Design the contact piece at the tip of a gripper finger, 800 a year.

- It touches the finished faces of machined metal housings and must not mark them.
- It sits on a flat aluminium face 32 mm high and 35 mm wide. Two M3 threads lie at mid-height, 10 mm either side of the middle, with 7.5 mm of usable depth.
- Grip force is normally 420 N and at worst 1,120 N, square to the face. The pair of pads carries 42 N of weight.
- The fingers come down over the part from above, sometimes slightly off centre.
- Oil and coolant, 5 to 80 °C.
- It wears, so plant fitters must be able to replace it with ordinary tools.
- Customers may ask for other shapes later.

Cast polyamide is softer than any metal part, stands oil and cuts cleanly. At 800 a year, with shapes likely to change, I mill it rather than pay for a mould.

The pad covers the whole 32 × 35 mm seat and is 12 mm thick. The gripping face is narrowed to 20 mm in height by bevels, 8 mm deep and 6 mm high, above and below. The lower bevel guides the finger over an edge that it meets slightly off centre; the upper one mirrors it, so the pad fits either way up.

About 640 mm² of face remains beside the screw holes. The worst load is then 1,120 / 640 = 1.75 MPa, which polyamide hardly notices.

Two M3 screws go in from the gripping side. Their counterbores are 6 mm deep, so the 3 mm heads lie 3 mm below the face and can't touch the part until the pad is well worn. Six millimetres of plastic stay under them.

The model, in build123d:

```python
"""Pad. Its back at x = 0, the gripping face toward -x."""

from build123d import *

CLEAR = {2: 2.4, 3: 3.4, 4: 4.5, 5: 5.5}
COUNTERBORE = {3: 6, 4: 8, 5: 9.5}
FINGER_W = 35
TIP_H = 32
PAD_T = 12
PAD_BEVEL_X = 8
PAD_BEVEL_Z = 6
PAD_SCREW_Y = 10
PAD_SINK = 6
LEFT = (-1, 0, 0)
BELOW = (Align.CENTER, Align.CENTER, Align.MAX)


def facing(out, point):
    """A place on a face that looks that way."""
    return Plane(point, z_dir=out).location


def on_face(out, *points):
    return Locations(*[facing(out, point) for point in points])


def bore(d, deep, lead=0):
    """A flat-bottomed hole at each place, with its lead-in."""
    Cylinder(d / 2, deep, align=BELOW, mode=Mode.SUBTRACT)
    if lead:
        Cone(d / 2, d / 2 + lead, lead, align=BELOW, mode=Mode.SUBTRACT)


def counterbored(m, sink, through):
    bore(COUNTERBORE[m], sink)
    bore(CLEAR[m], through)


with BuildPart() as pad:
    with BuildSketch(Plane.XZ):
        back = PAD_BEVEL_X - PAD_T
        Polygon((0, 0), (0, TIP_H), (back, TIP_H), (-PAD_T, TIP_H - PAD_BEVEL_Z), (-PAD_T, PAD_BEVEL_Z), (back, 0), align=None)
    extrude(amount=FINGER_W / 2, both=True)
    with on_face(LEFT, *[(-PAD_T, y, TIP_H / 2) for y in (-PAD_SCREW_Y, PAD_SCREW_Y)]):
        counterbored(3, PAD_SINK, PAD_T)

result = pad.part
```
